- Seats 20 tool holders on a steel shelf, so that no ground face touches steel.
- Datum: the shelf's centre. The shelf is 130 mm deep, with a handle at each end whose inner side is 296 mm from the datum.
- Holders: BT30, 31.75 mm at the top of the taper, 46 mm flange on which they rest, up to 0.56 kg.
- Places: two rows of ten, 28 mm in front of and behind the datum, 57 mm apart along the row. The shelf has a 35 mm hole under each.
- Fixing points: two M4 nuts in the shelf on its centre line, 114 mm each side of the datum.
- A robot sets the holders down, slightly off centre at times. Coolant drips.
- 750 a year.

The steel shelf carries the weight, so the insert only has to locate the holders and protect them. Acetal sheet does that: it is slippery, hard-wearing and not troubled by coolant. A laser cuts the whole pattern from flat sheet.

The holes are 32.2 mm, so a shank has 0.22 mm of play all round and meets plastic well before the edge of the 35 mm steel hole. The flange rests on a ring 6.9 mm wide.

At 6 mm thick, the insert keeps the flange clear of the steel. The two screws each lie midway between four pockets, and 21 mm of plastic is left between screw hole and pocket.

The outline is 118 × 580 mm. It stops 6 mm short of the shelf's front and rear edges, clear of their bends, and 6 mm short of the handles. Screw holes of 5.2 mm for M4 let the insert be lined up with the steel holes.

CAD program (FreeCAD, mm):

```python
"""Carrier insert. x runs back from the shelf's front edge, so the brief's datum is at x = 65, y = 0; z = 0 is the shelf's top."""

import FreeCAD as App
import Part
from FreeCAD import Vector

NEST_D = 32.2
CARRIER_W = 130
INSERT_T = 6
POCKET_ROWS, POCKET_PITCH, POCKETS = (37, 93), 57, 10
PANEL_HOLE = 5.2
SIDES = (1, -1)
RACK_POCKETS = [(x, (POCKETS / 2 - 0.5 - k) * POCKET_PITCH) for k in range(POCKETS) for x in POCKET_ROWS]
INSERT_SCREWS = [(CARRIER_W / 2, s * 2 * POCKET_PITCH) for s in SIDES]

width = CARRIER_W - 12
length = POCKETS * POCKET_PITCH + 10
plate = Part.makeBox(width, length, INSERT_T, Vector((CARRIER_W - width) / 2, -length / 2, 0))
plate = plate.makeFillet(5, [e for e in plate.Edges if e.BoundBox.ZLength > INSERT_T / 2])

holes = [Part.makeCylinder(NEST_D / 2, INSERT_T + 2, Vector(x, y, -1)) for x, y in RACK_POCKETS]
holes += [Part.makeCylinder(PANEL_HOLE / 2, INSERT_T + 2, Vector(x, y, -1)) for x, y in INSERT_SCREWS]

result = plate.cut(holes)
Part.show(result)
```
